- Opens one blade of a safety shutter as a circuit breaker is pushed in, and lets it close as the breaker leaves. One works on each side of the cradle, 1,200 a year.
- Datum: the pivot, a 7.9 mm upright stud; x outward, y rearward.
- Breaker's side plate: outer face at x -16, with 1 mm of side play. Its rear edge stands at y 38 in the test position and at y 78 when connected.
- The shutter must be shut in test and open when connected.
- Blades: between y 141 and 146, with a slot 11 high for the lever. Opening moves a blade 37 outward.
- A spring pulls the blade inward with 24 N when open and 6 N when shut.
- Cradle side: inner face at x 14. It may serve as a stop.
- Ship vibration, 10,000 operations.

The breaker's own side plate can work the shutter, if a lever turns its rearward travel into 37 mm sideways. At the blades, about 143 mm from the pivot, that takes 15 degrees.

The lever carries a nose that reaches x -16, the plate's outer face. A 45 degree ramp leads up to it from y 41. With the lever swung in, the plate's edge meets this ramp just past the test position, so the shutter stays shut in test. Once open, the nose rides on the plate.

The finger is 10 wide and 155 long. Swung in, it still reaches past y 146 and can't drop out of its blade.

A heel on the other side of the pivot meets the cradle side at 15 degrees and stops the lever when the breaker is out.

The nose takes about 24 x 143 / 56 = 61 N, which stresses the arm to some 12 MPa. It is a flat piece of 4 mm S355, laser cut, reamed to 8 and zinc plated; turned over, it fits the other side.

The model, in CadQuery:

```python
"""Shutter lever. Just past the test position the breaker's side plate meets its ramp and swings it out; its nose then rides on that plate.
With the breaker out, its heel rests on the cradle's side."""

import math
import cadquery as cq


def polar(centre, radius, angle):
    return centre[0] + radius * math.cos(math.radians(angle)), centre[1] + radius * math.sin(math.radians(angle))


def heading(a, b):
    return math.degrees(math.atan2(b[1] - a[1], b[0] - a[0]))


CRADLE_IN = 279
SHUTTER_SWING = 15
SHUTTER_PIVOT = (265, 235)
SHUTTER_STUD_D = 8
SHUTTER_FINGER_W = 10
SIDE_IN = 245
SIDE_T = 4
SIDE_OUT = SIDE_IN + SIDE_T
LINK_T = 4


def turn_at(a, b, c):
    return (heading(b, c) - heading(a, b) + 180) % 360 - 180


def outline(*corners):
    """A closed wire through corners (u, v), or (u, v, radius) where one is rounded; the first is sharp."""
    wire = cq.Workplane("XY").moveTo(*corners[0])
    for k, corner in enumerate(corners[1:], 1):
        if len(corner) == 2:
            wire = wire.lineTo(*corner)
            continue
        before, after = corners[k - 1], corners[(k + 1) % len(corners)]
        turn, way, radius = turn_at(before, corner, after), heading(before, corner), corner[2]
        square = math.copysign(90, turn)
        centre = polar(polar(corner, -radius * math.tan(math.radians(abs(turn) / 2)), way), radius, way + square)
        start, middle, end = [polar(centre, radius, way - square + turn * share) for share in (0, 0.5, 1)]
        wire = wire.lineTo(*start).threePointArc(middle, end)
    return wire.close()


half, nose = SHUTTER_FINGER_W / 2, SIDE_OUT - SHUTTER_PIVOT[0]
arm = outline((9, 0), (9, 70, 20), (half, 125, 20), (half, 155, 3), (-half, 155, 3), (-half, 110, 20), (nose, 60, 6), (nose, 52, 3), (-half, 41, 2), (-half, 0)).extrude(LINK_T)
heel = (CRADLE_IN - SHUTTER_PIVOT[0] - half) / math.sin(math.radians(SHUTTER_SWING))

result = (
    cq.Workplane("XY")
    .circle(10)
    .extrude(LINK_T)
    .union(cq.Workplane("XY").center(0, -heel / 2).slot2D(heel + 2 * half, 2 * half, 90).extrude(LINK_T))
    .union(arm)
    .faces(">Z")
    .workplane(origin=(0, 0, LINK_T))
    .hole(SHUTTER_STUD_D)
)
```
